- Permanent pivot between the moving jaw and the moving handle of locking pliers.
- It passes through two handle ears of 2 mm steel, 11.35 mm over their outsides, with the jaw, 7.2 mm thick, between them.
- From the pivot's centre it is 5.2 mm to the nearest edge of the ears and 5.5 mm to that of the jaw. The holes will be made to suit.
- Load: 5.0 kN across the pivot when clamped, 10,000 times.
- The joint must turn freely, with no more than 0.2 mm of play.
- Over everything, the pivot may be 16 mm wide, like the rest of the tool.
- It sees dust, damp and a little oil.
- 200,000 a year, set on an assembly line.

The narrow ears set the diameter. A 6 mm hole would leave 2.2 mm of metal to the edge; a 5 mm hole leaves 2.7 mm. I take 5 mm, with a shank of 4.9 mm as set, so that the joint turns with 0.1 mm of play.

In double shear the shank sees 5,000 / (2 × 18.9) = about 133 MPa. Bending is the weak side: if the heads gave no support at all, the shank would pass its first yield, so the joint needs a test over the full 10,000 lockings.

The second head is formed at assembly, so the steel must stay soft. I use cold-headed 23MnB4, nickel plated and not hardened. The heads are low domes, 8 mm across and 1.6 mm high, which makes 14.55 mm over both and leaves nothing sharp for the hand.

CAD program (CadQuery, mm):

```python
"""Ear rivet."""

import cadquery as cq

RIVET = (6, 8, 1.6)
EAR_RIVET = (5, *RIVET[1:])  # the same heads on a thinner shank, which leaves more metal in the narrow ears
RIVET_PLAY = 0.1  # in the pivots
FIXED_JAW = 7.3
SHEET = 2
CHEEKS = FIXED_JAW + 0.05 + 2 * SHEET  # over the outsides of the ears; the 7.35 mm between them leaves the 7.2 mm moving jaw free to turn


def rivet(hole, head, height, grip, play=RIVET_PLAY):
    """As set, with a low dome on each side."""
    shank = (hole - play) / 2
    return (
        cq.Workplane("XZ")
        .moveTo(0, -grip / 2 - height)
        .ellipseArc(head / 2, height, 270, 360)
        .lineTo(shank, -grip / 2)
        .lineTo(shank, grip / 2)
        .lineTo(head / 2, grip / 2)
        .ellipseArc(head / 2, height, 0, 90)
        .close()
        .revolve(360, (0, 0, 0), (0, 1, 0))
    )


result = rivet(*EAR_RIVET, CHEEKS)
```
